The round water jacket of a furnace pyrometer needs a flat place where its supporting foot can be attached and removed.

- The jacket is a 2 mm stainless shell, 90 mm in outside diameter, with water behind it. It must not be pierced.
- The foot's flat face, 40 × 40 mm, lies 50 mm from the jacket's axis, centred 35 mm forward of the jacket's rear face.
- Four M4 screws come through the foot on a 26 mm square and reach 5 mm past its face.
- Along the jacket there is room from 0 to 67 mm. Hose sockets, 13 mm across at the root, stand 45° round from the pad's centre, at 8.5 and 57 mm.
- A 100 N push may act anywhere on the instrument, as far as 106 mm forward of the pad's centre.
- Surroundings: 180 °C.
- 1,000 a year are needed.

The screws must hold without entering the water space, so the thread has to lie wholly in this piece. Between the foot's face and the shell it is 5 mm thick at the middle and 9.7 mm at the sides. At the four M4 holes at least 6.3 mm is left, so screws reaching 5 mm stay clear of the shell. The holes can run right through, which makes them easy to tap before welding.

It is milled from 304 stainless, the same as the shell, and TIG welded to it. The saddle has the shell's 45 mm radius and is open at both ends, so the cutter passes straight through.

The outline matches the foot's 40 mm square. A push at the far end gives 100 × 106 = 10,600 N·mm. Across 40 mm that is 265 N on an edge weld. With the push itself added, it carries under 10 N per millimetre of its length. The corners are rounded to 3 mm, so the weld runs round without a sharp turn.

The part in CadQuery (millimetres):

```python
"""Pad. The foot's face is z = 0; the saddle lies above it."""

import cadquery as cq

JACKET_D = 90
JACKET_L = 72
PAD_L = 40
PAD_W = 40
PAD_X = 50
PAD_R = 3
PAD_HOLES = 26, 26  # four M4

jacket = (
    cq.Workplane("XY")
    .cylinder(JACKET_L, JACKET_D / 2)
    .rotate((0, 0, 0), (0, 1, 0), 90)
    .translate((0, 0, PAD_X))
)

result = (
    cq.Workplane("XY")
    .box(PAD_L, PAD_W, PAD_W / 2, centered=(True, True, False))
    .edges("|Z")
    .fillet(PAD_R)
    .faces(">Z")
    .workplane()
    .rarray(*PAD_HOLES, 2, 2)
    .hole(4)
    .cut(jacket)
)
```
